The underside of a prosthetic forearm opens to change its battery, and this part closes it. Distances are from the elbow axis along the forearm, and below the forearm's own axis. The printed cover around it has a 2 mm wall, a supplied curved outer surface that should run on without a step, and an oval opening of 68.6 x 146.6 mm centred 56 mm along, whose edges lean toward the forearm's axis.

The battery, a soft lithium polymer pack of 35 x 22 x 68 mm and 112 g, is centred 82 mm along; its lower face lies 30 mm below the axis, about 13 mm inside the outer surface, and it must not drop out of its open tray. Two M3 threaded posts end 28 mm below the axis, 82 mm along and 23.5 mm to either side. A helper must be able to pull the part off. Two a year.

The surface curves both ways and only two are made a year, so I print it in PA12 powder from the same surface as the cover, with the same 2 mm wall.

The outline is a 68 x 146 mm oval, 0.3 mm inside the opening all round. Its rim leans toward the forearm's axis like the opening's edge. Cut straight up, the rim would thin to a feather where the skin curves round the sides.

Two 11 mm posts reach in to the threaded posts. The screw heads sit in 6.4 mm counterbores with 3 mm of nylon under them, so they stay below the skin. Two ribs, 24 mm wide and 2 mm thick, stand 22 mm either side of the battery's middle and end 34 mm below the axis, 4 mm short of its face. A 1 mm polycarbonate sheet of 34 x 68 mm, taped over the pack's face, and a 3 mm strip of soft foam, stuck to the sheet under each rib, fill that gap, so closing the hatch also holds the pack in its tray. Ribs that reached the face would leave the pack no room to swell, and with age it can grow by a tenth, about 2 mm, against their hard edges. Here the foam gives way by those 2 mm and the sheet spreads its push.

A finger hole of 16 x 36 mm between the ribs gives the helper a grip. It leaves the pack open to splashes, which I accept for indoor use. Through it a slipped hex key could also pierce a bare cell, which can start a fire, so the hatch must not be used without the polycarbonate sheet over the pack. Every spare pack gets its own sheet and foam before it is handed to the helper.

CAD program (CadQuery, mm):

```python
"""Battery hatch."""

import math
import cadquery as cq


def polar(radius, *angles):
    return [(radius * math.cos(math.radians(a)), radius * math.sin(math.radians(a))) for a in angles]


L_FOREARM = 202
CLEARANCE = {2: 2.4, 2.5: 2.9, 3: 3.4, 4: 4.5, 5: 5.5}
# z, x0, x1, y0, y1, n
L_FOREARM_ROWS = (
    (-24, -39, 39, -38, 34, 3.2),
    (10, -39.5, 39.5, -39.5, 35, 3.2),
    (50, -39.5, 39.5, -43, 35, 3),
    (90, -37, 37, -42.5, 33, 2.8),
    (130, -32.5, 32.5, -36.5, 30, 2.4),
    (170, -27.5, 27.5, -28, 27, 2.2),
    (L_FOREARM, -25, 25, -25, 25, 2),
)
COVER_WALL = 2
HATCH_Z = 56
HATCH_SIZE = (34, 73)
HATCH_SCREWS = [(23.5, 82), (-23.5, 82)]
TRAY_Y = -8
BATTERY_SIZE = (35, 22, 68)
BATTERY_Z = 82
PACK_ROOM = 4  # a 1 mm polycarbonate sheet on the pack, and 3 mm of soft foam that lets it swell


def section(z, x0, x1, y0, y1, n):
    """The outline across Z at z: x0 to x1 wide at y = 0, y0 to y1 high. n: 2 an ellipse, 3 full, 6 nearly square."""
    x, half, edges = (x0 + x1) / 2, (x1 - x0) / 2, []
    for high in (y1, y0):
        fine = []
        for k in range(401):
            t = k * math.pi / 400
            rise = abs(math.sin(t)) ** (2 / n) if 0 < k < 400 else 0
            reach = math.copysign(abs(math.cos(t)) ** (2 / n), math.cos(t))
            fine.append(cq.Vector(x + half * reach, high * rise, z))
        run = [0]
        for a, b in zip(fine, fine[1:]):
            run.append(run[-1] + (b - a).Length)
        points, i = [fine[0]], 0
        for k in range(1, 12):
            s = run[-1] * k / 12
            while run[i + 1] <= s:
                i += 1
            points.append(fine[i] + (fine[i + 1] - fine[i]) * ((s - run[i]) / (run[i + 1] - run[i])))
        points.append(fine[-1])
        ways = [cq.Vector(0, math.copysign(run[-1] / 12, way * high), 0) for way in (1, -1)]
        edges.append(cq.Edge.makeSpline(points, tangents=ways, parameters=list(range(13)), scale=False))
    return cq.Wire.assembleEdges(edges)


def even(rows, count=20):
    """Rows at even steps, on curves that pass through the given ones and never overshoot them: a loft through uneven sections bulges."""
    steps = [math.hypot(b[0] - a[0], max(abs(v - u) for u, v in zip(a[1:5], b[1:5]))) for a, b in zip(rows, rows[1:])]
    rates = [[(v - u) / h for u, v in zip(a, b)] for a, b, h in zip(rows, rows[1:], steps)]
    slopes = [
        rates[0],
        *([2 * p * q / (p + q) if p * q > 0 else 0 for p, q in zip(a, b)] for a, b in zip(rates, rates[1:])),
        rates[-1],
    ]
    out = []
    for i in range(count):
        s, k = i * sum(steps) / (count - 1), 0
        while k < len(steps) - 1 and s > steps[k]:
            s, k = s - steps[k], k + 1
        t, h = s / steps[k], steps[k]
        out.append([
            (1 + 2 * t) * (1 - t) ** 2 * a + t * (1 - t) ** 2 * h * p + t * t * (3 - 2 * t) * b + t * t * (t - 1) * h * q
            for a, b, p, q in zip(rows[k], rows[k + 1], slopes[k], slopes[k + 1])
        ])
    return out


def inset(rows, wall, past=1.0):
    """The rows of the room inside the wall, which runs past both open ends."""
    out = []
    for k, row in enumerate(rows):
        before, after = rows[max(k - 1, 0)], rows[min(k + 1, len(rows) - 1)]
        new = list(row)
        for i in range(1, 5):
            slope = (after[i] - before[i]) / (after[0] - before[0])
            new[i] += wall * math.hypot(1, slope) * (1 if i % 2 else -1)
        out.append(new)
    out[0][0] -= past
    out[-1][0] += past
    return out


def limb(rows):
    """A smooth solid along Z through rows (z, x0, x1, y0, y1, n)."""
    return cq.Solid.makeLoft([section(*r) for r in even(rows)])


def hatch_plug(shape):
    """The room inside the hatch's oval seam. Its sides lean toward the forearm's axis, so both rims keep their thickness."""
    seam = []
    for u, v in polar(1, *range(90, 450, 10)):
        x, z = HATCH_SIZE[0] * u, HATCH_Z + HATCH_SIZE[1] * v
        line = cq.Edge.makeLine(cq.Vector(x, 0, z), cq.Vector(x, -60, z))
        seam.append((x, min(p.Y for p in line.intersect(shape).Vertices()), z))
    rims = [
        cq.Edge.makeSpline(
            [cq.Vector(px * y / py, y, pz) for px, py, pz in seam],
            periodic=True,
            parameters=list(range(len(seam) + 1)),
        )
        for y in (-20, -50)
    ]
    return cq.Solid.makeLoft([cq.Wire.assembleEdges([edge]) for edge in rims], True)


def outward(y):
    """A workplane at y that faces out of the hatch, with x across and z up."""
    return cq.Workplane("XZ", origin=(0, y, 0))


forearm = limb(L_FOREARM_ROWS)

# ribs that keep the battery in its tray
ribs = (
    outward(TRAY_Y - BATTERY_SIZE[1] - PACK_ROOM)
    .pushPoints([(0, BATTERY_Z - 22), (0, BATTERY_Z + 22)])
    .rect(24, 2)
    .extrude(30)
)
room = (
    cq.Workplane(obj=limb(inset(L_FOREARM_ROWS, COVER_WALL)))
    .cut(outward(-28).pushPoints(HATCH_SCREWS).circle(11 / 2).extrude(30))
    .cut(ribs)
)

hatch = (
    cq.Workplane(obj=forearm)
    .cut(room)
    .intersect(cq.Workplane(obj=hatch_plug(forearm)))
    .cut(outward(-35).center(0, 80).slot2D(36, 16, 90).extrude(30))  # finger hole
    .cut(outward(-28).pushPoints(HATCH_SCREWS).circle(CLEARANCE[3] / 2).extrude(30))
    .cut(outward(-31).pushPoints(HATCH_SCREWS).circle(6.4 / 2).extrude(30))
)

result = hatch
```
